- Sets by hand how hard a wire feeder grips its solder wire, by compressing a spring.
- Passes through an aluminium wall, 5 mm thick, threaded M5. The wall's outer face is the datum.
- Outside the wall an air valve's tube fitting stands across the knob's end. Its near side is 12 mm from the datum.
- The spring: 5 mm outside, 3.6 inside, 16 free, 3.8 N/mm, 7 mm when solid. Its far end rests 19.9 mm behind the datum with 1 mm wire in place.
- Spring force wanted: 5 to 24 N, with the wall's whole thread in use at both ends.
- The spring must not slip sideways off the knob.
- Turned with two fingers, by people with flux on their hands.
- 200 a year.

From 5 to 24 N the spring shortens by 19 / 3.8 = 5 mm. Add the wall's 5 mm, and the thread has to be at least 10 mm long to stay fully engaged throughout. I make it 10.5, with a 1.5 mm relief of 3.8 diameter under the head.

At 24 N the spring is 9.7 mm long, so the tip stands 10.2 mm behind the wall's outer face. With a 12 mm stem the head then still clears the wall by 1.8 mm, and never bottoms before the force is reached. One turn of 0.8 mm changes the spring by 3 N, which is easy to set.

A pin 3 mm thick and 2.5 long enters the spring and keeps it centred. The head is 12 mm across, 4 long and knurled, for greasy fingers.

The tube fitting keeps the head so short. At 5 N the spring is 14.7 mm long and the tip stands only 5.2 mm behind the wall's outer face, so the head ends 10.8 mm outside it and clears the fitting by 1.2 mm. A head 6 mm long would end 12.8 mm outside, 0.8 mm into the fitting, and the knob would stop there at 8 N.

All of this is round about one axis, so it is turned from 303 stainless bar in one piece. That steel cuts well and stands up to flux.

CAD program (FreeCAD, mm):

```python
"""Force knob. Along z from the spring's seat; M5. The head is knurled, but drawn smooth."""

import FreeCAD as App
import Part
from FreeCAD import Vector

KNOB_STEM = 12
KNOB_HEAD = (12, 4)  # at 5 N it ends 1.2 short of the tube fitting
SPRING_PIN = (3, 2.5)

(pin, reach), (d, length) = SPRING_PIN, KNOB_HEAD

spring_pin = Part.makeCylinder(pin / 2, reach, Vector(0, 0, -reach))
stem = Part.makeCylinder(5 / 2, KNOB_STEM - 1.5)
neck = Part.makeCylinder(3.8 / 2, 1.5, Vector(0, 0, KNOB_STEM - 1.5))
head = Part.makeCylinder(d / 2, length, Vector(0, 0, KNOB_STEM))
head = head.makeChamfer(0.5, [e for e in head.Edges if isinstance(e.Curve, Part.Circle)])

knob = stem.multiFuse([spring_pin, neck, head]).removeSplitter()

result = knob
Part.show(result)
```
